The litter bin of a sweeper robot: 35 litres, 15 kg, slid out rearward and wheeled away by hirers who bang it on skips.

From floor z, nose y, centre plane x:
- Rails: x ±210–218, tops at z 301 at y 458, falling 3° rearward.
- Seals: ceiling foam, underside z 304, 10 wide, outline x ±211, y 454–800; front foam, 12 thick when free, on a wall at y 453.7, round an opening x ±181, up to z 171. The ramp ends at z 47.
- Each side, as (y, z): brace screws M4 (668,269) (758,269) (650,165) (756,165) (655,60) (698,66); M4 screw heads (655,105) (735,128) (738,250) (650,232); M6 wheel nuts (606,60) (745,77); flap pin, 4 mm, (473,42). Left only: latch screws M4 (629,259) (609,256).
- Rear: M5 at x ±60 and ±180, 45 and 215 below the rim.

The tail must clear the foot of a 7° ramp; sills are 20 high. 3,000 a year.

Banging on skips calls for polypropylene, which dents and springs back where stiffer plastics crack. The tub is one moulding with 3 mm walls, and all sides slope 1 degree so that it leaves the mould.

It is 412 mm wide and 338 long just under the rim. The floor lies 31 mm up, clear of sills, and rises 7 degrees from y 580 for the ramp. That costs about 1.1 litres and leaves 34.6, slightly short of the 35.

A flange round the rim presses into the ceiling foam. Thin runners under it deepen toward the rear, so the rim stays level while the rails fall. The mouth, 360 × 123 mm with its sill at z 47, is formed by a slide.

The other holes are drilled afterwards, which saves side cores. Those over wheel nuts are 17 mm and those over the screw heads 10, so nuts and heads bear on the steel braces and never squeeze the plastic.

CAD program (CadQuery, mm):

```python
"""Bin tub."""

import math
import cadquery as cq

SIDES = (1, -1)  # left, right
CLEAR = {3: 3.4, 4: 4.5, 5: 5.5, 6: 6.6, 8: 9}  # clearance holes, ISO 273 medium
WALL = 3
SHEET = 2.66

FRAME_X = 218  # inner face of the side plates
BULKHEAD_Y = 451
MOUTH_X, SILL_Z, MOUTH_TOP = 180, 47, 170  # of the way from the roller into the bin
BIN_X, BIN_FRONT, BIN_BACK, BIN_Z0, BIN_Z1, BIN_DRAFT = 206, 458, 796, 31, 306, 1  # 35 litres
BIN_KNEE, BIN_RISE = 580, 7  # from there its floor rises by so many degrees, with its wheels: the tail clears the foot of a ramp of 9.5
BIN_FALL, RAIL_TOP = 3, 301  # the rails fall to the rear: the bin leaves its seal at once, and then tips back on to its wheels
LATCH_PIVOT = (500, 270)
LATCH_ARM = 140
CATCH_AT = (LATCH_PIVOT[0] + LATCH_ARM, LATCH_PIVOT[1])
FLAP_HINGE = (473, 42)
BIN_WHEELS = [(606, 60), (745, 77)]
FLANK_POSTS = [(655, 105), (735, 128), (738, 250), (650, 232)]
BRACE_SCREWS = [(668, 269), (758, 269), (650, 165), (756, 165), (655, 60), (698, 66)]
NUT_ROOM, HEAD_ROOM = 17, 10  # holes in the tub: the nuts of the wheels and the screws of the posts bear on steel alone
CATCH_SCREWS = [(CATCH_AT[0] - 11, 259), (CATCH_AT[0] - 31, 256)]
STIFFENER_Z = (-215, -45)
STIFFENER_BOLTS = (60, 180)
TUB_SIDE_HOLES = ((BRACE_SCREWS, CLEAR[4]), ([FLAP_HINGE], CLEAR[4]), (FLANK_POSTS, HEAD_ROOM), (BIN_WHEELS, NUT_ROOM))
TUB_REAR_HOLES = [(side * x, z) for x in STIFFENER_BOLTS for z in STIFFENER_Z for side in SIDES]


def footprint(inset):
    """The plan of the tub, drawn in by inset all round."""
    return (
        cq.Sketch()
        .rect(2 * (BIN_X - inset), BIN_BACK - BIN_FRONT - 2 * inset)
        .vertices()
        .fillet(12 - inset)
    )


def tub_body(wall=0.0):
    front, back, top = BIN_FRONT - 10, BIN_BACK + 10, BIN_Z1 + 10
    depth = BIN_Z1 - BIN_Z0 + 1
    rise = math.radians(BIN_RISE)

    # the floor bends round a centre above the knee
    bend_y, bend_z, bend_r = BIN_KNEE - 200 * math.tan(rise / 2), BIN_Z0 + 200, 200 - wall
    middle, end = [
        (bend_y + bend_r * math.sin(a), bend_z - bend_r * math.cos(a)) for a in (rise / 2, rise)
    ]
    heel = end[1] + (back - end[0]) * math.tan(rise)
    profile = (
        cq.Workplane("YZ")
        .moveTo(front, top)
        .lineTo(front, BIN_Z0 + wall)
        .lineTo(bend_y, BIN_Z0 + wall)
        .threePointArc(middle, end)
        .lineTo(back, heel)
        .lineTo(back, top)
        .close()
        .extrude(FRAME_X, both=True)
    )

    body = (
        cq.Workplane("XY", origin=(0, (BIN_FRONT + BIN_BACK) / 2, BIN_Z1))
        .placeSketch(
            footprint(wall),
            footprint(wall + depth * math.tan(math.radians(BIN_DRAFT))).moved(
                cq.Location(cq.Vector(0, 0, -depth))
            ),
        )
        .loft(ruled=True)
        .intersect(profile)
    )
    # round the rim of the sole, not the two lines across it at the knee
    return (
        body.faces()
        .filter(lambda f: f.normalAt().z < -0.9)
        .edges()
        .filter(lambda e: abs(e.Center().x) > 1 or abs(e.Center().y - BIN_KNEE) > 20)
        .fillet(6 - wall)
    )


drilled = True

rim_front, rim_back = BULKHEAD_Y + SHEET, BIN_BACK + 5
rim = (
    cq.Workplane("XY", origin=(0, (rim_front + rim_back) / 2, BIN_Z1 - WALL))
    .rect(2 * (FRAME_X - 1.5), rim_back - rim_front)
    .extrude(WALL)
    .edges("|Z")
    .fillet(12)
)

# runners under the rim
track = (
    cq.Workplane("YZ", origin=(0, BIN_FRONT, RAIL_TOP))
    .transformed(rotate=(0, 0, -BIN_FALL))  # x runs along the top of the rails
    .polyline([(8, 3), (16, 0), (340, 0), (340, 30), (8, 30)])
    .close()
    .extrude(FRAME_X, both=True)
)
runner = (
    cq.Workplane("XZ", origin=(0, BIN_BACK - 8, 0))
    .polyline([(FRAME_X - x, BIN_Z1 - drop) for x, drop in ((1.5, WALL), (1.9, 24), (4.1, 24), (4.5, WALL))])
    .close()
    .extrude(BIN_BACK - BIN_FRONT - 16)
    .intersect(track)
)

mouth = (
    cq.Workplane("XZ", origin=(0, BIN_FRONT + 12, (SILL_Z + MOUTH_TOP) / 2))
    .rect(2 * MOUTH_X, MOUTH_TOP - SILL_Z)
    .extrude(17)
    .edges("|Y")
    .fillet(1)
)

tub = (
    tub_body()
    .union(rim)
    .union(runner)
    .union(runner.mirror("YZ"))
    .cut(tub_body(WALL))
    .cut(mouth)
)

if drilled:
    # the sloping left side of the tub, and its rear wall with z counted from the rim
    bin_side = (
        cq.Workplane("YZ", origin=(BIN_X, 0, BIN_Z1))
        .transformed(rotate=(BIN_DRAFT, 0, 0))
        .center(0, -BIN_Z1)
    )
    bin_rear = cq.Workplane("XZ", origin=(0, BIN_BACK, BIN_Z1)).transformed(rotate=(-BIN_DRAFT, 0, 0))

    for spots, d in TUB_SIDE_HOLES:
        side_holes = bin_side.pushPoints(spots).circle(d / 2).extrude(5, both=True)
        tub = tub.cut(side_holes).cut(side_holes.mirror("YZ"))
    tub = tub.cut(bin_side.pushPoints(CATCH_SCREWS).circle(CLEAR[4] / 2).extrude(5, both=True))
    tub = tub.cut(bin_rear.pushPoints(TUB_REAR_HOLES).circle(CLEAR[5] / 2).extrude(5, both=True))

result = tub
```
